Two free-running rear wheels of a tracked brick robot need a common mount that a child can fit by hand.

- Datum: the flat underside of the brick deck, over the middle of the wheel line; x across, distances downward.
- The deck's bricks take studs from below: 9.4 mm across, 4.5 high, at x ±24 and ±8 mm fore and aft.
- The axles lie on one line 19.2 mm down. Each has a 7 mm shank that enters from the side at x ±31.9 and tapers by half a degree a side, to 6.6 mm at its end, and a barb that needs a face to catch on 25 mm further in.
- Two motor leads with 4.5 mm strain reliefs run fore and aft at x ±8, 3.8 mm down.
- Motor blocks end 16.1 mm in front of the wheel line. The floor is 59 mm down.
- Each wheel, centred at x ±62, may be pushed up with 33 N.
- 20,000 a year.

The leads need the middle, just under the deck, and the axles need support lower down. So I make two towers with a low bridge between them, all one ABS moulding. Each tower is 28.8 mm high, three plates, with two studs on top. The bridge is 17 mm high and leaves 11.8 mm for the leads.

The piece is hollow and open below. Each axle passes through a 2.4 mm outer wall and a 3 mm inner one, about 13.7 mm apart. A 33 N push on the wheel becomes 33 x 45 / 13.7 = 108 N at the outer wall, or 6.4 MPa on the hole, which ABS bears.

A 1.2 mm rib further in gives the barb its face, and the space behind lets the barb open. The holes taper by half a degree, so that one pin from each end of the mould can form all three walls' holes in line.

The model, in CadQuery:

```python
"""Axle carrier. Two studded towers bear the idlers' axles; the motors' leads pass over the bridge between them, whose ribs take the axles' barbs.
Here z runs up from the carrier's open underside; the brief's datum, the underside of the deck, is at z = 28.8."""

from math import radians, tan
import cadquery as cq

PITCH = 16.0  # large-format brick standard: stud pitch
CELL = 2 * PITCH
COURSE = 19.2  # large-format brick standard: stacking height
PLATE = COURSE / 2
STUD_D, STUD_H, STUD_BORE = 9.4, 4.5, 7.0  # large-format brick standard: hollow stud
GAP = 0.1  # each side of a brick stands this far inside its cell
WALL = 1.5
DRAFT = 0.5  # degrees
EDGE = 0.3
CORNER = 0.6
ROOT = WALL / 2
POCKET_CORNER = 1.0
RIB_T = 1.2
LEAD_IN = 0.5
SIDE = CELL - 2 * GAP
PEG_D = 7.0
IDLER_SHANK = 25.0
CARRIER_H, CARRIER_BRIDGE, CARRIER_WALL = 3 * PLATE, 17.0, 2.4
MOTOR_BLOCK_H = 2 * COURSE
OUTPUT_Z = COURSE


def lean(height, draft=DRAFT):
    return abs(height) * tan(radians(draft))


def drafted(length, width, height, radius):
    """A block with rounded corners, extruded up from z = 0, its sides leaning in by the draft."""
    outline = cq.Sketch().rect(length, width).vertices().fillet(radius)
    return cq.Workplane("XY").placeSketch(outline).extrude(height, taper=DRAFT)


def pocket(length, width, height):
    """A drafted pocket with a radius round its floor."""
    return drafted(length, width, height, POCKET_CORNER).faces(">Z").edges().fillet(ROOT)


CARRIER_L, TOWER_W, TOWERS = 2 * CELL - 2 * GAP, PITCH - 2 * GAP, [(-1.5 * PITCH, 0), (1.5 * PITCH, 0)]
AXLE_Z = CARRIER_H - MOTOR_BLOCK_H + OUTPUT_Z

inside, catch, end = SIDE - 2 * WALL, CARRIER_L / 2 - IDLER_SHANK, PITCH - 0.5

# Bridge and towers
carrier = cq.Workplane("XY").rect(CELL + 2 * CARRIER_WALL, SIDE).extrude(CARRIER_BRIDGE, taper=DRAFT)
tower = drafted(TOWER_W, SIDE, CARRIER_H, CORNER).faces(">Z").edges().chamfer(EDGE)
for x, y in TOWERS:
    carrier = carrier.union(tower.translate((x, y, 0)))

# Pockets, open below
tower_pocket = pocket(TOWER_W - 2 * CARRIER_WALL, inside, CARRIER_H - WALL)
for x, y in TOWERS:
    carrier = carrier.cut(tower_pocket.translate((x, y, 0)))
for x0, x1 in ((-end, -catch - RIB_T), (-catch, catch), (catch + RIB_T, end)):
    carrier = carrier.cut(pocket(x1 - x0, inside, CARRIER_BRIDGE - WALL).translate(((x0 + x1) / 2, 0, 0)))

# Studs. Their feet stay sharp: the next brick's tube and ribs grip down to the top face.
r, top, less = STUD_D / 2, CARRIER_H + STUD_H, lean(STUD_H)
stud = (
    cq.Workplane("XZ")
    .polyline([
        (STUD_BORE / 2, CARRIER_H),
        (r, CARRIER_H),
        (r - less, top - EDGE),
        (r - less - EDGE, top),
        (STUD_BORE / 2 + less, top),
    ])
    .close()
    .revolve(360, (0, 0), (0, 1))
)
for x, _ in TOWERS:
    for y in (-PITCH / 2, PITCH / 2):
        carrier = carrier.union(stud.translate((x, y, 0)))

# Axle holes, each with a lead-in at its mouth
mouth_x, depth = CARRIER_L / 2, IDLER_SHANK + LEAD_IN
axle_hole = (
    cq.Workplane("XZ", origin=(0, 0, AXLE_Z))
    .polyline([
        (mouth_x, 0),
        (mouth_x, PEG_D / 2 + EDGE),
        (mouth_x - EDGE, PEG_D / 2),
        (mouth_x - depth, PEG_D / 2 - lean(depth)),
        (mouth_x - depth, 0),
    ])
    .close()
    .revolve(360, (0, 0), (1, 0))
)
carrier = carrier.cut(axle_hole).cut(axle_hole.mirror("YZ"))

result = carrier
```
